A 15 mm wide 5M toothed belt drives a conveyor, and this roller runs on the belt's back to keep its slack side tight. The belt must not be bent round anything under 32 mm in diameter. It runs at up to 14 m/min and presses with about 30 N.

The roller turns on a fixed M6 bolt with two 626 bearings, each 6 x 19 x 6 mm. A shim 2 mm thick and 10 mm in diameter separates their inner rings. The bolt clamps inner rings and shim together, and none of that pull may go through the balls.

Limits from the roller's axis and the belt's middle plane, which is also the shim's:

- the drive's cover, 19.5 mm from the axis at the closest setting
- a fixed foot, 10 mm from the middle plane on one side

It works two shifts a day in a dry room, unlubricated. Yearly need: 2,000.

The outside is 32 mm, the least that the belt allows, and leaves 3.5 mm to the cover. A 17 mm length, less a 0.5 mm chamfer at each end, gives the belt 0.5 mm to spare at each edge and stays 1.5 mm from the fixed foot.

The inside is set by the clamping. A shoulder between the bearings keeps the roller captive, but if it were thicker than the shim, the bolt would pull the inner rings in against outer rings that can't follow, and load the balls. I make it 1.8 mm against the shim's 2 mm, so 0.1 mm stays free at each side of it and the pull passes through the shim. The shoulder's 16 mm bore clears the shim and the inner rings.

Tube of 6061-T6 is sawn, then faced and bored from each end. The seats are 18.99 mm, a 0.01 mm press on the outer rings. The belt runs on the surface all day, so it is hard anodised, with the seats masked to keep their fit.

CAD program (CadQuery, mm):

```python
"""Tensioner roller."""

import cadquery as cq

EDGE, LEAD_IN, BEARING_FIT = 0.5, 0.4, 0.01  # chamfer of turned ends and of seats; interference of a pressed ring
ROLLER_BEARING = (6, 19, 6, 10.2)
ROLLER_SEAT = ROLLER_BEARING[1] - BEARING_FIT  # M7 for a 626 bearing
PULLEY_FACE = 17
TENSIONER_D = 32
TENSIONER_BORE = 16
SHIM_T = 2
TENSIONER_SHOULDER = SHIM_T - 0.2  # thinner than the shim, so that the bolt never pulls through the balls


def turned(profile):
    """Revolves (radius, z) points about z."""
    return cq.Workplane("XZ").polyline(profile).close().revolve(360, (0, 0), (0, 1))


def roller_seat(mouth, floor, bore):
    """A 626 bearing's seat from its lead-in to its shoulder."""
    r = ROLLER_SEAT / 2
    return [(r + LEAD_IN, mouth), (r, mouth - LEAD_IN), (r, floor), (bore / 2, floor)]


d = TENSIONER_D
bore = TENSIONER_BORE
length = PULLEY_FACE
shoulder = TENSIONER_SHOULDER / 2

r, end = d / 2, length / 2
half = [(r, end - EDGE), (r - EDGE, end), *roller_seat(end, shoulder, bore)]

result = turned(half + [(r, -z) for r, z in reversed(half)])
```
